- Closes one end of a covered robot track and holds the two buffers that stop an overrunning carriage.
- Datum: floor level and the track's centre line.
- It bolts to a 25 mm steel flange with four M20 threads, at ±205 mm and 120 and 345 mm up.
- Two buffers, 50 mm across with M16 threads, stand on its inner side at ±380 mm, 290 mm up. The flange ends at ±350 mm.
- It must hide the end of a cover 790 mm wide whose top is 490 mm up, and stay off the floor.
- Load, pushing it away from the flange: 3.3 kN per buffer with the drive stalled; about 24 kN per buffer in one full-speed crash.
- Welding shop, chips and spatter.
- 240 a year.

The buffers push this plate off its flange, so the flange doesn't back it up. Each force works on a lever of 380 − 205 = 175 mm to the screw line.

I use 15.9 mm S235 plate. A buffer's force spreads at about 45° on its way to the screw line, over 50 + 2 × 175 = 400 mm of the height. Less two 22 mm holes, the section modulus there is 356 × 15.9² / 6 = 15,000 mm³. A stalled drive gives 39 N/mm². The crash gives 24,000 × 175 / 15,000 = 280 N/mm², over the yield of 235. The plate doesn't fold, since the fully yielded section bears 1.5 × 15,000 × 235 = 5.3 kN m against 4.2 kN m, but it can stay bent. It must be checked after a crash, and replaced if it is bent.

The outline is 840 × 485 mm, starting 15 mm above the floor. It stands 25 mm outside the cover on each side and 10 mm above its sheet. The corners are rounded to 25 mm, since people walk past.

Plasma cuts the outline. The holes are drilled in a jig, and the plate is painted. The plate has no holes but those of its six screws, since even an open 6.6 mm hole would let chips and spatter in under the cover.

The model, in build123d:

```python
"""End plate, drawn lying down: X runs across from the track's centre line, Y is the height above the floor, and z = 0 is the face on the flange."""

from collections import namedtuple
from build123d import *

UP = (0, 0, 1)
ON = (Align.CENTER, Align.CENTER, Align.MIN)
UNDER = (Align.CENTER, Align.CENTER, Align.MAX)
T16 = 15.88
PITCH = {3: 0.5, 4: 0.7, 5: 0.8, 6: 1, 8: 1.25, 10: 1.5, 12: 1.75, 16: 2, 18: 1, 20: 2.5, 25: 1.5, 32: 1.5}
TAP_DRILL = {3: 2.5, 4: 3.3, 5: 4.2, 6: 5, 8: 6.8, 10: 8.5, 12: 10.2, 16: 14, 18: 17, 20: 17.5, 25: 23.5, 32: 30.5}
CLEARANCE = {3: 3.4, 4: 4.5, 5: 5.5, 6: 6.6, 8: 9, 10: 11, 12: 13.5, 16: 17.5, 20: 22}
COUNTERBORE = {3: 6.5, 4: 8, 5: 10, 6: 11, 8: 15, 10: 18, 12: 20, 16: 33, 20: 40}
SUNK_HEAD = 2.24  # ISO 10642 head, in diameters
RIVET_NUT_HEAD = 12
Bore = namedtuple("Bore", "kind at out m d depth sink")


def facing(origin, z):
    return Location(Plane(origin, z_dir=z))


def grid(xs, ys, zs):
    return [(x, y, z) for x in xs for y in ys for z in zs]


def both(v, middle=0):
    return (middle - v, middle + v)


def clear(m, points, out, depth, sink=0):
    return [Bore("through", p, out, m, CLEARANCE[m], depth, sink) for p in points]


def countersink(kind, m):
    return {"countersunk": SUNK_HEAD * m, "nut seat": RIVET_NUT_HEAD}.get(kind)


def cut_holes(holes):
    for kind, m, d, depth, sink in dict.fromkeys((h.kind, h.m, h.d, h.depth, h.sink) for h in holes):
        with Locations(*[facing(h.at, h.out) for h in holes if (h.kind, h.m, h.d, h.depth, h.sink) == (kind, m, d, depth, sink)]):
            Cylinder(d / 2, depth, align=UNDER, mode=Mode.SUBTRACT)
            if kind == "tapped":
                Cylinder(TAP_DRILL[m] / 2, depth + 2 * PITCH[m], align=UNDER, mode=Mode.SUBTRACT)
            if mouth := countersink(kind, m):
                Cone(d / 2, mouth / 2, (mouth - d) / 2, align=UNDER, mode=Mode.SUBTRACT)
            if sink:
                Cylinder(COUNTERBORE[m] / 2, sink, align=ON, mode=Mode.SUBTRACT)


def outline(corners, plane=Plane.XY):
    """A face through corners (x, y) or (x, y, radius)."""
    with BuildSketch() as sketch:
        Polygon(*[c[:2] for c in corners], align=None)
        for x, y, r in (c for c in corners if len(c) == 3):
            fillet(sketch.vertices().sort_by_distance((x, y, 0))[0], r)
    face = sketch.face()
    return plane * (face if face.normal_at().Z > 0 else -face)


def oblong(w, h, r, x=0, y=0):
    return [(x + i * w / 2, y + j * h / 2, r) if r else (x + i * w / 2, y + j * h / 2) for i, j in ((-1, -1), (1, -1), (1, 1), (-1, 1))]


END_W, END_H, END_Z, END_R = 840, 485, 15, 25
BUFFER_X = 380
BUFFER_Z = 290
END_SCREW_HOLES = clear(20, grid(both(205), (120, 345), [T16]), UP, T16)
END_BUFFER_HOLES = clear(16, grid(both(BUFFER_X), [BUFFER_Z], [T16]), UP, T16)
END_PLATE_HOLES = END_SCREW_HOLES + END_BUFFER_HOLES  # each takes a screw; an open hole would let chips in under the cover
corners = oblong(END_W, END_H, END_R, 0, END_Z + END_H / 2)
thickness = T16
holes = END_PLATE_HOLES
windows = ()

with BuildPart() as part:
    extrude(outline(corners), amount=thickness)
    for window in windows:
        extrude(outline(window), amount=thickness, mode=Mode.SUBTRACT)
    cut_holes(holes)

result = part.part
```
